Design the spindle on which the right-hand pedal of a seated trainer turns. Take the crank's outer face as datum.

- The crank is 15.9 mm thick and tapped 1/2-20, right-handed. Pedals are changed on site with a standard 15 mm pedal spanner, which has thin jaws.
- The pedal runs on two plastic flanged bushes of 12 mm bore. Over their flanges they measure 59.4 mm, and they need about 0.3 mm of play at each end.
- The pedal must be held on at its outer end, yet come off for new bushes.
- The foot presses with 250 N. At worst it stands on the pedal's outer edge, 78 mm from the datum.
- 20 a year.

A foot on the outer edge gives 250 N × 78 mm = 19.5 N m at the crank's face. The weakest section there is the thread's run-out groove, 11 mm across: 19.5 N m / 131 mm³ = 150 MPa, repeated with each turn. That is comfortable in 42CrMo4.

The part is turned from both ends. An 18 mm collar, 5 mm thick, seats against the crank, and two milled flats on it take a 15 mm spanner. The groove behind the thread lets the collar pull up flat.

The journal is 11.96 mm across and 60 mm long, which leaves the bushes 0.3 mm at either end. An M6 thread in its tip takes a screw and washer that keep the pedal on.

The part in CadQuery (millimetres):

```python
"""Right pedal spindle."""

import math
import cadquery as cq


def tan(degrees):
    return math.tan(math.radians(degrees))


EDGE = 0.5  # lead-in chamfers
SLIP = 0.04
PITCH = {6: 1, 12.7: 1.27}  # ISO coarse M6; 1/2-20 UNF
RELIEF_L = 3  # run-out groove behind a turned thread
SPINDLE_D, SPINDLE_L, SPINDLE_COLLAR_D, SPINDLE_COLLAR_L, SPINDLE_KEY = 12, 60, 18, 5, 15
PEDAL_THREAD, PEDAL_THREAD_L = 12.7, 15  # 1/2-20 pedal thread, left-handed on the left
POINT = 1 / tan(59) / 2  # length of a drill's point, in diameters


def tapped(size, length, top):
    """A tapped hole's drill and thread, down the Z axis from this height."""
    core = size - PITCH[size]
    depth = length + 2 * PITCH[size]
    return (
        cq.Workplane("XZ")
        .polyline([
            (0, top),
            (size / 2, top),
            (size / 2, top - length),
            (core / 2, top - length),
            (core / 2, top - depth),
            (0, top - depth - core * POINT),
        ])
        .close()
        .revolve(360, (0, 0, 0), (0, 1, 0))
    )


def relief_d(size):
    return round(size - 1.35 * PITCH[size], 1)


SPINDLE_END = SPINDLE_COLLAR_L + SPINDLE_L
SPINDLE_THREAD = tapped(6, 12, SPINDLE_END)

# Collar with two flats that face along Y
collar = (
    cq.Workplane("XY")
    .circle(SPINDLE_COLLAR_D / 2)
    .extrude(SPINDLE_COLLAR_L)
    .intersect(
        cq.Workplane("XY").rect(2 * SPINDLE_COLLAR_D, SPINDLE_KEY).extrude(SPINDLE_COLLAR_L)
    )
)

spindle = (
    collar
    .faces(">Z").workplane(origin=(0, 0, 0))
    .circle((SPINDLE_D - SLIP) / 2).extrude(SPINDLE_L)
    .faces("<Z").workplane(origin=(0, 0, 0))
    .circle(relief_d(PEDAL_THREAD) / 2).extrude(RELIEF_L)
    .faces("<Z").workplane(origin=(0, 0, 0))
    .circle(PEDAL_THREAD / 2).extrude(PEDAL_THREAD_L - RELIEF_L)
    .faces("<Z or >Z").edges().chamfer(EDGE)
    .cut(SPINDLE_THREAD)
)

result = spindle
```
